Job: hang a magnetic guide sensor under a vehicle that follows floor tape, one at each end, 300 a year.

Take the sensor's back face and the underside of the vehicle's steel pan as datums. The pan lies 56 mm above the floor. It has two M4 threads, 100 mm apart, 55 mm behind the sensor's back.

The sensor is 160 mm wide, 22 mm high and 14 mm deep and weighs 130 g. Its underside must sit 30 mm above the floor. Two M4 threads in its back are 130 mm apart at mid-height, and its cable leaves through a gland between them.

The sensor reads a weak magnetic field, so nothing close to it may distort that. After mounting, its zero must be set sideways to the tape by a few millimetres. Expect dust and vibration.

A magnetic sensor rules out ordinary steel beside it. I use 2 mm aluminium, 5052-H32, which leaves the field alone and folds without cracking at a 2 mm inside radius.

One bend is enough. A level leg 68 mm long lies under the pan, and an upright face carries the sensor. Both are 160 mm wide, so the sensor is backed from end to end. The face stops 25 mm below the pan, 1 mm above the sensor's underside, so the bracket is never the lowest point.

Two 4.5 mm holes, 130 mm apart and 15 mm below the pan, set the sensor's height. A 12 mm hole between them clears the cable gland.

The adjustment is in the level leg: its two holes are slots 14 mm long across the vehicle. An M4 screw can shift 5 mm either way in them, and height and squareness stay as they are. The blank is laser-cut, tumbled to take off its burrs, and left bare.

CAD program (FreeCAD, mm):

```python
"""Tape sensor bracket. It hangs from z = 0; the sensor lies against its face y = 0."""

import math
import FreeCAD as App
import Part
from FreeCAD import Vector

CLEAR = {3: 3.4, 4: 4.5, 5: 5.5, 6: 6.6, 8: 9, 10: 11}  # clearance holes by thread
PAN_T = 4
PAN_TOP = 60
TAPE_Z = 30
TAPE_SIZE = (160, 14, 22)
TAPE_SCREWS = 130
TAPE_BRACKET_T, TAPE_BRACKET_LEG, TAPE_BRACKET_SCREWS, TAPE_SCREW_Z = 2, 68, (100, 55), 41


def strip(leg, bottom, t, x):
    """Section of a folded sheet; the bend has an inside radius of t."""
    r = 2 * t
    outer = r - r * math.sqrt(0.5)
    inner = r - t * math.sqrt(0.5)
    return Part.Face(Part.Wire([
        Part.LineSegment(Vector(x, leg, 0), Vector(x, r, 0)).toShape(),
        Part.Arc(Vector(x, r, 0), Vector(x, outer, -outer), Vector(x, 0, -r)).toShape(),
        Part.LineSegment(Vector(x, 0, -r), Vector(x, 0, bottom)).toShape(),
        Part.LineSegment(Vector(x, 0, bottom), Vector(x, t, bottom)).toShape(),
        Part.LineSegment(Vector(x, t, bottom), Vector(x, t, -r)).toShape(),
        Part.Arc(Vector(x, t, -r), Vector(x, inner, -inner), Vector(x, r, -t)).toShape(),
        Part.LineSegment(Vector(x, r, -t), Vector(x, leg, -t)).toShape(),
        Part.LineSegment(Vector(x, leg, -t), Vector(x, leg, 0)).toShape(),
    ]))


def slot(x, y, length, width):
    """Face of a slot along x, centred on (x, y)."""
    r = width / 2
    s = length / 2 - r
    return Part.Face(Part.Wire([
        Part.LineSegment(Vector(x - s, y - r, 0), Vector(x + s, y - r, 0)).toShape(),
        Part.Arc(Vector(x + s, y - r, 0), Vector(x + s + r, y, 0), Vector(x + s, y + r, 0)).toShape(),
        Part.LineSegment(Vector(x + s, y + r, 0), Vector(x - s, y + r, 0)).toShape(),
        Part.Arc(Vector(x - s, y + r, 0), Vector(x - s - r, y, 0), Vector(x - s, y - r, 0)).toShape(),
    ]))


t, top = TAPE_BRACKET_T, PAN_TOP - PAN_T
section = strip(TAPE_BRACKET_LEG, TAPE_Z + 1 - top, t, -TAPE_SIZE[0] / 2)
bracket = section.extrude(Vector(TAPE_SIZE[0], 0, 0))

screw_z = TAPE_SCREW_Z - top
cuts = [Part.makeCylinder(6, t, Vector(0, 0, screw_z), Vector(0, 1, 0))]  # clears the lead's gland
for side in (-1, 1):
    cuts.append(Part.makeCylinder(CLEAR[4] / 2, t, Vector(side * TAPE_SCREWS / 2, 0, screw_z), Vector(0, 1, 0)))
    # to zero the sensor on the tape
    cuts.append(slot(side * TAPE_BRACKET_SCREWS[0] / 2, TAPE_BRACKET_SCREWS[1], 14, CLEAR[4]).extrude(Vector(0, 0, -t)))

result = bracket.cut(cuts)
Part.show(result)
```
